- A fixed roof over the ball screw of a linear table. The carriage straddles it and runs along its whole length.
- It rests only on two end blocks, each 16 mm long, with 874 mm free between them.
- Measured from the screw's axis: the blocks offer humps of 25.3 mm radius and level seats 16 mm up. A nut flange of 24 mm radius passes underneath. So do its bracket, 18 mm up as far as 16 mm to each side and sloping to 12 mm up at 24 mm, and the carriage's feet, 14.5 mm up from 26 mm outward. The carriage's passage above is 29.5 mm in radius and, beside the arch, 21 mm up.
- Each long edge borders a slot that starts 37.5 mm from the centre. A steel sealing strip rests there, 20 mm up, held by a magnet of 4 × 1.5 mm section that must lie flush.
- M3 screws come down into the blocks 30.5 mm to each side, 448.5 mm from mid-length.
- Carries its own weight; it must not sag onto the nut.
- 1,000 a year, indoors.

One section over 906 mm, with magnet rebates along both edges, is an extrusion. 6063-T6 gives clean thin walls and anodises well.

The shape comes from the nut and the span. A flat 3 mm plate 75 mm wide would block the nut's flange, and would sag 5 × 0.006 × 874⁴ / (384 × 70,000 × 169) = 3.9 mm. Arching it solves both. The arch is 3 mm thick with 28.5 mm outer radius, so the inside is 25.5 mm. That leaves 1.5 mm over the flange, 1.2 mm over the slopes of its bracket and 1 mm to the carriage above. The carriage's feet pass 1.5 mm under the edges. I estimate the sag at about 0.2 mm, still to be measured.

The edges are 4 mm thick, from 16 to 20 mm above the axis, so they sit on the blocks' seats and carry the strips level. A 4 × 1.5 mm rebate along each takes the magnet flush. Four 3.4 mm holes pass the screws. After sawing, only the ends are milled and the holes drilled.

CAD program (CadQuery, mm):

```python
"""Centre cover."""

import math

import cadquery as cq

BASE_L = 874
END_T = 16
BODY_L = BASE_L + 2 * END_T
AXIS_Z = 35  # ball screw, motor and the cover's arch
DECK_Z = 55  # top of base, end blocks and the cover's edges
DECK_T = 4
CLEAR = {3: 3.4, 4: 4.5, 5: 5.5, 6: 6.6}
RAIL_X = 45.5
SLOT_W = 16  # the two slots that the carriage reaches through
MAGNET_W, MAGNET_T = 4, 1.5
CORNER_R = 0.5  # on the outer corners of the long edges; the rebates' corners are sharp
ARCH_R, ARCH_T, ARCH_BLEND = 28.5, 3, 8
COVER_X = RAIL_X - SLOT_W / 2
CLAMP_W = 9
CLAMP_PITCH = 30
CLAMP_LINE = END_T - CLAMP_W / 2  # from an end block's inner face
CLAMP_Y = BASE_L / 2 + CLAMP_LINE
CLAMP_IN_X = RAIL_X - CLAMP_PITCH / 2


def arched(outline, radius, level, blend, way=1):
    """Continue the outline along level, over a hump about the screw's axis, towards way x X."""
    rise = level + blend - AXIS_Z
    foot = math.sqrt((radius + blend) ** 2 - rise**2)
    share = radius / (radius + blend)
    x, z = foot * share, AXIS_Z + rise * share  # where the blend meets the arch
    return (
        outline.lineTo(-way * foot, level)
        .tangentArcPoint((-way * x, z), relative=False)
        .threePointArc((0, AXIS_Z + radius), (way * x, z))
        .tangentArcPoint((way * foot, level), relative=False)
    )


def cover_section():
    under = DECK_Z - DECK_T
    rebate_x, rebate_z = COVER_X - MAGNET_W, DECK_Z - MAGNET_T  # rebates for the magnets
    section = cq.Workplane("XZ").moveTo(-COVER_X, under)
    section = (
        arched(section, ARCH_R - ARCH_T, under, ARCH_BLEND)
        .lineTo(COVER_X, under)
        .lineTo(COVER_X, rebate_z)
        .lineTo(rebate_x, rebate_z)
        .lineTo(rebate_x, DECK_Z)
    )
    return (
        arched(section, ARCH_R, DECK_Z, ARCH_BLEND, way=-1)
        .lineTo(-rebate_x, DECK_Z)
        .lineTo(-rebate_x, rebate_z)
        .lineTo(-COVER_X, rebate_z)
        .close()
    )


cover = (
    cover_section()
    .extrude(BODY_L / 2, both=True)
    .edges("|Y")
    .edges("<X or >X")
    .fillet(CORNER_R)
    .copyWorkplane(cq.Workplane("XY", origin=(0, 0, DECK_Z)))
    .rarray(2 * CLAMP_IN_X, 2 * CLAMP_Y, 2, 2)
    .hole(CLEAR[3])
)

result = cover
```
